In the switching mechanism of a circuit breaker, a crank pushes a steel catch through this piece with 25 N, and both ends swivel at every operation. The crank has a plastic eye 3.5 mm long and the catch is a plate 1.0 mm thick; each has a 1.3 mm hole, the holes are parallel and 9.17 mm apart, and the near faces of eye and plate lie in one plane. In front of that plane just under 2 mm is free at the catch; behind the plate there is only 0.15 mm before a wall. Make it for 1,000,000 units a year, to be assembled without fasteners: it is dropped into the catch from the front, the two are slid between the walls, and the crank is then pushed on from behind.

Two parallel holes that open to the same side suggest a U of wire: its legs are the pivots, and nothing has to be riveted. I use hard-drawn stainless wire of 1.2 mm, which leaves 0.1 mm of play in the holes.

The cross bar's middle lies 1.3 mm in front of the faces, so its outside reaches 1.9 mm and fits the space. The bends have a middle radius of 1.3 mm as well, so each ends just where its hole begins and the leg bears on straight wire.

The leg in the crank runs 3.3 mm into the eye. The one in the catch goes through the plate and ends 0.1 mm beyond it, clear of the wall. The wall in front keeps the link from lifting out.

The load acts 1.8 mm from the bar's middle. 25 × 1.8 = 45 N·mm gives 265 MPa in bending, well below the strength of hard-drawn wire.

The part in OpenSCAD (millimetres):

```openscad
// Link. The origin is on the axis of the crank's hole, in the middle of the cross bar;
// the near faces of eye and plate lie at Z = -1.3, and the front is +Z.

$fn = 96;
eps = 0.01;

HEIGHT = 85;
MID = HEIGHT / 2;
AXIS = [-59, MID];
DRUM_HALF = 3.9;
PIVOT = [-43, MID];
CRANK_R = 4.8;
CRANK_ANGLE = 21;
LINK_D = 1.2;
LINK_R = 1.3;
LINK_Z = 0.9;
CATCH_R = 12.5;
CATCH_ANGLE = 104;
CATCH_Z = -1.4;
// the link pushes close by the catch's pivot, so the latch bears a sixth of its force
EYE_R = 4.5;
EYE_ANGLE = -114;

function polar(r, angle, about = [0, 0]) = about + r * [cos(angle), sin(angle)];

CRANK = polar(CRANK_R, CRANK_ANGLE);
CATCH_PIVOT = polar(CATCH_R, CATCH_ANGLE);
CATCH_EYE = polar(EYE_R, EYE_ANGLE, CATCH_PIVOT);
LINK = PIVOT + CATCH_EYE - AXIS - CRANK;

LINK_LEGS = [LINK_Z + DRUM_HALF - 0.2, LINK_Z - CATCH_Z + 0.1];

// quarter bend in the XZ plane, centred on the origin, from angle start
module bend(d, r, start) {
    rotate([90, 0, 0])
        rotate([0, 0, start])
            rotate_extrude(angle = 90)
                translate([r, 0])
                    circle(d = d);
}

// wire along x with both ends bent down
module bent_wire(d, length, legs, r) {
    translate([0, 0, -legs[0]])
        cylinder(d = d, h = legs[0] - r + eps);
    translate([r, 0, -r])
        bend(d, r, 90);
    translate([r - eps, 0, 0])
        rotate([0, 90, 0])
            cylinder(d = d, h = length - 2 * r + 2 * eps);
    translate([length - r, 0, -r])
        bend(d, r, 0);
    translate([length, 0, -legs[1]])
        cylinder(d = d, h = legs[1] - r + eps);
}

bent_wire(LINK_D, norm(LINK), LINK_LEGS, LINK_R);
```
